This panel closes one side of a 16 kg underwater survey vehicle, ties its frame together and is what two people lift it by, one each side; 40 are needed a year, for use in seawater. Positions are mm astern of mid-length and above the lower edge. M5 screws pass to the centre panels at (±100, 186.65) and (±171, 186.65), the bottom panel at (±99, 15.35), the bow mount at (−218.65, 60) and (−218.65, 122), a bracket at (−190, 70), the ballast bar at (−192, 42.35) and (−170, 42.35), and stern fittings at (166, 42.35) and (194, 42.35). An upright thruster hangs inside by four M3 at (±9.5, 210) and (0, 210 ± 9.5), pushing up or down with 50 N at 50 mm from the panel, while two more thrusters send 78 mm streams through it at 45 degrees, centred on (±95.5, 130).

The panel has to join many neighbours, pass two streams and add little weight under water. HDPE floats slightly and stands seawater, and a flat plate can be routed from sheet, turned over once to round the edges of its second face, so I use 9.5 mm sheet.

All holes go straight through and nothing is handed, so one piece serves both sides. The ends lie 10 mm beyond the foremost holes.

A 78 mm stream at 45 degrees cuts the panel in an oval 110 mm long. Each large window is 130 mm high and takes nearly its whole length; the rail that carries the centre panels' screws shades the top 3.5 mm.

Above that rail, two long slots leave a hand bar 17 mm deep. With 80 N in the middle of a 155 mm span, fixed at both ends, it sees 80 x 155 / 8 / 431 = 3.6 MPa, which HDPE carries easily. The edges of panel and windows are rounded 2 mm for the hands.

The part in build123d (millimetres):

```python
"""Side panel."""

import math
from build123d import *

M3_CLEAR, M4_CLEAR, M5_CLEAR = 3.4, 4.5, 5.5
M4_BORE, M4_BORE_DEPTH = 8, 4.2  # counterbore for a socket head
NUT_W, NUT_T, NUT_IN = 10, 4, 7  # square slot nut M5, and its middle from the panel's edge
NUT_GRIP, NUT_RELIEF = 0.1, 3  # it is pressed down to the floor of its pocket, whose round ends lie beyond its seat
NUT_POCKET = (NUT_T - NUT_GRIP, NUT_W + NUT_RELIEF)
EDGE_HOLE_DEPTH = 16
SIDE_T, PANEL_T, EDGE_R = 9.5, 12.7, 2
FRAME_L = 457
FLOOR_H, DECK_H = 9, 193  # underside of the bottom panel and top of the centre panels, above the side panel's lower edge
BOW_H = 91
SIDE_CORNERS = [(0, 246, 500), (135, 255, 700), (FRAME_L / 2, 251, 20), (FRAME_L / 2, 0, 14), (72, 0, 90), (0, 20, 160)]  # rear half
SIDE_WINDOWS = [[(26, 166, 22), (156, 166, 24), (203, 112, 30), (150, 36, 26), (48, 36, 22)],  # for the thrusters' jets
                [(48, 212, 7), (203, 212, 9), (203, 235, 9), (62, 233, 12)]]  # finger grip
DECK_NUTS = (-171, -100)
FLOOR_NUT = 99
BOW_Y = -287
BOW_SEAT = 62  # a clamp's flat from its axis
PAD_Y = BOW_Y + BOW_SEAT  # front face of a bow pad
PAD_NUT = 31
BRACKET_BOLT = (-190, 70)
BAR_H, BAR_NUTS = 36, (-192, -170)  # underside of the ballast bar and its screws
THIMBLE_Y, THIMBLE_PITCH = 180, 28
PAD_PITCH = 19
UPRIGHT_H = 210  # pad of a vertical thruster on the side panel
DOWN = (0, 0, -1)


def polar(r, angle):
    return r * math.cos(math.radians(angle)), r * math.sin(math.radians(angle))


def stand(at, up, x=None):
    """The place at a point, with its z along up."""
    return Location(Plane(origin=at, x_dir=x, z_dir=up))


def bend(before, corner, after, radius):
    """Start, middle and end of the arc that rounds a corner."""
    a, b = (before - corner).normalized(), (after - corner).normalized()
    half = math.radians(a.get_angle(b)) / 2
    reach = radius / math.tan(half)
    return corner + a * reach, corner + (a + b).normalized() * (radius / math.sin(half) - radius), corner + b * reach


def outline(corners, plane=Plane.XY):
    """The face inside corners (x, y) or (x, y, radius)."""
    points = [Vector(c[0], c[1]) for c in corners]
    arcs = [bend(points[k - 1], p, points[(k + 1) % len(points)], c[2]) if len(c) > 2 and c[2] else (p, None, p) for k, (p, c) in enumerate(zip(points, corners))]
    edges = []
    for arc, following in zip(arcs, arcs[1:] + arcs[:1]):
        if arc[1] is not None:
            edges.append(Edge.make_three_point_arc(*arc))
        edges.append(Edge.make_line(arc[2], following[0]))
    face = Face(Wire(edges))
    return plane * (face if face.normal_at().Z > 0 else -face)


def both_sides(half):
    """Corners of a half outline, closed by their mirror image."""
    return half + [(-x, *rest) for x, *rest in reversed(half) if x]


def pad_holes(at, angle):
    """The four M3 of a thruster's pad."""
    return [(at[0] + x, at[1] + y) for x, y in (polar(PAD_PITCH / 2, angle + 90 * k) for k in range(4))]


def panel(face, thickness, holes, nuts=(), slots=(), bores=(), edge_r=EDGE_R):
    """A routed panel, z = 0 in its middle. holes: {diameter: places}; nuts: slot nuts, from above; bores: counterbored M4, from below."""
    with BuildPart() as plate:
        extrude(face, amount=thickness / 2, both=True)
        if edge_r:
            fillet(plate.edges().group_by(Axis.Z)[0] + plate.edges().group_by(Axis.Z)[-1], edge_r)
        with BuildSketch():
            for d, places in holes.items():
                with Locations(*places):
                    Circle(d / 2)
            for slot in slots:
                add(slot)
            for at in nuts:
                with Locations(at):
                    Circle(NUT_RELIEF / 2)  # it drains a nut's pocket, and a pin pushes the nut out
        extrude(amount=thickness, both=True, mode=Mode.SUBTRACT)
        if nuts:
            with BuildSketch(Plane.XY.offset(-NUT_W / 2)):
                with Locations(*nuts):
                    RectangleRounded(*NUT_POCKET, NUT_RELIEF / 2)
            extrude(amount=thickness, mode=Mode.SUBTRACT)
        for x, y in nuts:
            with Locations(stand((x + math.copysign(NUT_IN, x), y, 0), (x, 0, 0))):
                Hole(M5_CLEAR / 2, EDGE_HOLE_DEPTH)
        for x, y in bores:
            with Locations(stand((x, y, -thickness / 2), DOWN)):
                CounterBoreHole(M4_CLEAR / 2, M4_BORE / 2, M4_BORE_DEPTH)
    return plate.part


BAR_SCREWS = [(y, BAR_H + PANEL_T / 2) for y in BAR_NUTS]
THIMBLE_BOLTS = [(THIMBLE_Y + s * THIMBLE_PITCH / 2, BAR_H + PANEL_T / 2) for s in (-1, 1)]
DECK_SCREWS = [(s * y, DECK_H - PANEL_T / 2) for s in (1, -1) for y in DECK_NUTS]
FLOOR_SCREWS = [(s * FLOOR_NUT, FLOOR_H + PANEL_T / 2) for s in (-1, 1)]
PAD_SCREWS = [(PAD_Y + PANEL_T / 2, BOW_H + s * PAD_NUT) for s in (-1, 1)]


def side_panel_plan():
    face = outline(both_sides(SIDE_CORNERS))
    windows = [outline([(s * x, y, r) for x, y, r in corners]).outer_wire() for corners in SIDE_WINDOWS for s in (-1, 1)]
    return dict(face=Face(face.outer_wire(), windows), thickness=SIDE_T,
                holes={M5_CLEAR: DECK_SCREWS + FLOOR_SCREWS + PAD_SCREWS + BAR_SCREWS + THIMBLE_BOLTS + [BRACKET_BOLT], M3_CLEAR: pad_holes((0, UPRIGHT_H), 0)})


result = panel(**side_panel_plan())
```
